- One of two facing contacts in a vacuum interrupter. It carries 1250 A when shut and must survive breaking 25 kA, so the arc may not stay in one place.
- Datum: the plane where the contacts touch. The opposing contact is this one's mirror image in that plane, and opens by 12 mm.
- Stem tip: 19.9 mm diameter, its end at 6.6 mm, with 0.1 mm of filler on it. The contact must seat here.
- Backing disc: 20 mm bore, its near face at 14.5 mm, with 0.3 mm of filler before it.
- A shield of 84 mm bore surrounds the contact; keep at least 9 mm of vacuum to it.
- Closing force: 2,400 N.
- High vacuum; brazed at 870 °C.
- Yearly need: 20,000.

The arc has to be driven, so the contact makes its own magnetic field. Four curved slots leave spiral arms, and current along them pushes the arc round the rim. Because the opposing contact is a mirror image, facing arms lie over each other and push the same way.

Copper-chromium resists arc wear and welding. It is pressed and sintered, turned, then slotted; the slots are 4 wide, which suits a stock cutter.

At 65 across, the contact leaves 9.5 to the shield. It touches on a ring from 30 to 40 diameter. The middle is recessed 1.5 and the face falls back 2 towards the rim, so closed current enters near the stem and not at the arms' tips. The rim has 1.5 radii to ease the field.

A hub of 26 outside and 20 inside, 7.7 high, takes the stem's tip and ends at 14.2, which leaves 0.3 for the disc's filler. The slots start outside the hub and leave it whole.

The part in CadQuery (millimetres):

```python
"""Fixed contact. The ring that touches lies on z = 0; the stem's socket is on top."""

import math

import cadquery as cq

HUB_FOIL_T = 0.3  # thicker than the tip's foil, so that a contact settles on its stem's tip alone
DISC_T = 1
CONTACT_D, CONTACT_T, RIM_T, RIM_R = 65, 6.5, 4.5, 1.5
LAND_D, RECESS_D, RECESS_FLOOR_D, RECESS_DEPTH = 40, 30, 26, 1.5
HUB_D = 26
ARMS = 4
SLOT_W, SLOT_R, SLOT_CENTRE = 4, 28, (13, 0.5)
SLOT_FROM, SLOT_TIP, SLOT_TO = 195, 268, 282  # degrees about the slot's centre
HEEL_R, HEEL_ANGLE, TIP_CUT_L = 14, 38, 6
TIP_D = 20
DISC_AT = 15.5
HUB_H = DISC_AT - DISC_T - HUB_FOIL_T - CONTACT_T


def polar(centre, radius, angle):
    """Point at a radius and an angle in degrees about a centre."""
    a = math.radians(angle)
    return centre[0] + radius * math.cos(a), centre[1] + radius * math.sin(a)


def slot_cutter():
    """A slot: the spiral, the bend round the next arm's heel, and the cut that blunts the arm's tip."""
    half = SLOT_W / 2
    heel_centre = polar(SLOT_CENTRE, SLOT_R - HEEL_R, SLOT_TO)
    heel_to = SLOT_TO + HEEL_ANGLE
    spiral_mid, heel_mid = (SLOT_FROM + SLOT_TO) / 2, (SLOT_TO + heel_to) / 2
    spiral_end = polar(polar(SLOT_CENTRE, SLOT_R, SLOT_FROM), half, SLOT_FROM - 90)
    heel_end = polar(polar(heel_centre, HEEL_R, heel_to), half, heel_to + 90)

    spiral = (
        cq.Workplane("XY")
        .moveTo(*polar(SLOT_CENTRE, SLOT_R + half, SLOT_FROM))
        .threePointArc(polar(SLOT_CENTRE, SLOT_R + half, spiral_mid), polar(SLOT_CENTRE, SLOT_R + half, SLOT_TO))
        .threePointArc(polar(heel_centre, HEEL_R + half, heel_mid), polar(heel_centre, HEEL_R + half, heel_to))
        .threePointArc(heel_end, polar(heel_centre, HEEL_R - half, heel_to))
        .threePointArc(polar(heel_centre, HEEL_R - half, heel_mid), polar(heel_centre, HEEL_R - half, SLOT_TO))
        .threePointArc(polar(SLOT_CENTRE, SLOT_R - half, spiral_mid), polar(SLOT_CENTRE, SLOT_R - half, SLOT_FROM))
        .threePointArc(spiral_end, polar(SLOT_CENTRE, SLOT_R + half, SLOT_FROM))
        .close()
        .extrude(CONTACT_T)
    )
    # the tip's cut runs from the spiral's middle line out past the rim
    tip = (
        cq.Workplane("XY", origin=(*SLOT_CENTRE, 0))
        .transformed(rotate=(0, 0, SLOT_TIP))
        .moveTo(SLOT_R + TIP_CUT_L / 2, 0)
        .rect(TIP_CUT_L, SLOT_W)
        .extrude(CONTACT_T)
    )
    return spiral.union(tip)


section = (
    cq.Sketch()
    .polygon([(0, RECESS_DEPTH), (RECESS_FLOOR_D / 2, RECESS_DEPTH), (RECESS_D / 2, 0), (LAND_D / 2, 0),
              (CONTACT_D / 2, CONTACT_T - RIM_T), (CONTACT_D / 2, CONTACT_T), (0, CONTACT_T), (0, RECESS_DEPTH)])
    .vertices(">X")
    .fillet(RIM_R)
    .reset()
)
contact = cq.Workplane("XZ").placeSketch(section).revolve(360, (0, 0, 0), (0, 1, 0))

hub = cq.Workplane("XY").workplane(offset=CONTACT_T).circle(HUB_D / 2).circle(TIP_D / 2).extrude(HUB_H)
contact = contact.union(hub)

slot = slot_cutter()
for i in range(ARMS):
    contact = contact.cut(slot.rotate((0, 0, 0), (0, 0, 1), i * 360 / ARMS))

result = contact
```
